- **Job:** carry four ferrite magnets on one side of an ion pump and return their flux.
- **Datum:** pump axis, mid-height and vertical mid-plane.
- **Magnets:** 58 wide, 110 high, 30 mm thick, 0.38 T. Two stand one above the other on each side, centred 89.5 mm from the axis, with poles 58 mm apart across the mid-plane. Flat locating frames reach from 57 to 123 mm and take M4 screws at 78 mm, 117 mm above and below the middle.
- **Body:** stainless steel, growing 17e-6 per K. Two M6 bosses, 22 mm across, end 135 mm from the axis, 75 mm above and 95 mm below the middle.
- **Covers:** lie flat on the outside, with M4 screws at 98 mm, 116.5 mm above and below. On the back, right of the mid-plane as seen from outside, one cover takes an M3 screw 91 mm above the middle and 13 mm across, and an M4 earth screw 66 mm above and 35 mm across. The room inside is 251 mm high.
- **Lifting:** an M8 eye, 160 N, on the back, 102 mm above the middle and 13 mm right of the mid-plane as seen from outside.
- **Service:** comes off with hand tools and fits one way up. The assembly weighs 9 kg.
- **Bake:** 300 °C, fitted.
- **Quantity:** 600 a year.

Flux sets the thickness. If the flux crossed the gap straight, the field there would be 0.38 × 60 / (60 + 58) = 0.19 T. It spreads, which leaves the pump's cells 0.10 to 0.14 T, but the back still has to return all of it. Through 10 mm plate, 249 mm high, the back carries 0.19 × 58 × 220 / (10 × 249) = 1.0 T, and about 1.1 T along the line of screw holes. Plate of 5 mm would reach 2 T and saturate.

Mild steel S235 conducts flux well and bends cold, so the yoke is a laser-cut U, drilled and milled after bending, then nickel plated against rust. The 12 mm inner radius ends 123 mm from the axis, so the locating frames lie flat.

The two screw holes follow the bosses' unequal heights, so an upside-down yoke does not fit. They are 6.6 mm, with flat seats 6.4 mm deep that hide the heads under the cover. In a bake the body outgrows the yoke by 170 × 5e-6 × 280 = 0.24 mm, and the joint can slide that far.

A 6 mm hole above the lower screw takes a dowel that rests on the boss and sets the height. The M8 thread for the eye uses the full 10 mm.

CAD program (build123d, mm):

```python
"""Yoke, lying on its back.

x is the height above the middle and y the distance from the mid-plane.
z runs towards the pump axis from the back's outer face, 145 mm away from it.
"""

from build123d import *

PUMP_W = 294
HOUSING_D = 142
SHEET = 2
PLAY = 0.2
COVER_SCREW_X, COVER_SCREW_PITCH = 98, 233
EYE_AT, SEAM_SCREW_AT, EARTH_AT = (102, 13), (91, 13), (66, 35)
CLEAR = {3: 3.4, 4: 4.5, 6: 6.6, 8: 8.4}
TAP_MOUTH = {3: 3.4, 4: 5.4, 5: 7.6, 6: 6.6, 8: 9}  # chamfer of a tapped hole
YOKE_BOSS_D = 22
YOKE_T, YOKE_R, YOKE_H, YOKE_L = 10, 12, 249, 85
YOKE_W, YOKE_X = HOUSING_D - 2 * SHEET, PUMP_W / 2 - SHEET
YOKE_SCREW_Z = (75, -95)  # unequal, so that the yoke goes on one way up only
YOKE_SEAT_D, YOKE_SEAT_DEPTH = 11, 6.4  # DIN 974; the heads slide on these flat seats as the body outgrows the yoke in a bake
DOWEL_D = 6
DOWEL_Z = YOKE_SCREW_Z[1] + (YOKE_BOSS_D + DOWEL_D + PLAY) / 2
LOCATOR_SCREW_X = 78
LOCATOR_SCREW_PITCH = 234
X, Y, Z = Vector(1, 0, 0), Vector(0, 1, 0), Vector(0, 0, 1)
ON_EDGE = (Align.CENTER, Align.MIN)


def at(origin, up, along=Z):
    """The place of a piece whose z points up and whose x points along."""
    return Plane(origin, along, up).location


YOKE_SCREWS = [at((z, 0, 0), -Z, X) for z in YOKE_SCREW_Z]
YOKE_THREADS = [(size, at(place, -Z, X)) for size, place in ((8, EYE_AT), (3, SEAM_SCREW_AT), (4, EARTH_AT))]
YOKE_THREADS += [(4, at((end * pitch / 2, side * YOKE_W / 2, YOKE_X - x), side * Y)) for side in (-1, 1) for end in (-1, 1)
                 for x, pitch in ((COVER_SCREW_X, COVER_SCREW_PITCH), (LOCATOR_SCREW_X, LOCATOR_SCREW_PITCH))]


def channel(length, width, depth, t, r):
    """A sheet bent to a U: its back on z = 0, its length along x."""
    with BuildPart() as part:
        with BuildSketch(Plane.YZ):
            RectangleRounded(width, 2 * depth, r + t, align=ON_EDGE)
            offset(amount=-t, mode=Mode.SUBTRACT)
            Rectangle(width, depth, align=ON_EDGE, mode=Mode.INTERSECT)
        extrude(amount=length / 2, both=True)
    return part.part


with BuildPart() as part:
    add(channel(YOKE_H, YOKE_W, YOKE_L, YOKE_T, YOKE_R))
    with Locations(YOKE_SCREWS):
        CounterBoreHole(CLEAR[6] / 2, YOKE_SEAT_D / 2, YOKE_SEAT_DEPTH)
    for size, place in YOKE_THREADS:
        with Locations(place):
            CounterSinkHole(size / 2, TAP_MOUTH[size] / 2, YOKE_T, 90)
    with Locations((DOWEL_Z, 0)):
        Hole(DOWEL_D / 2)

result = part.part
```
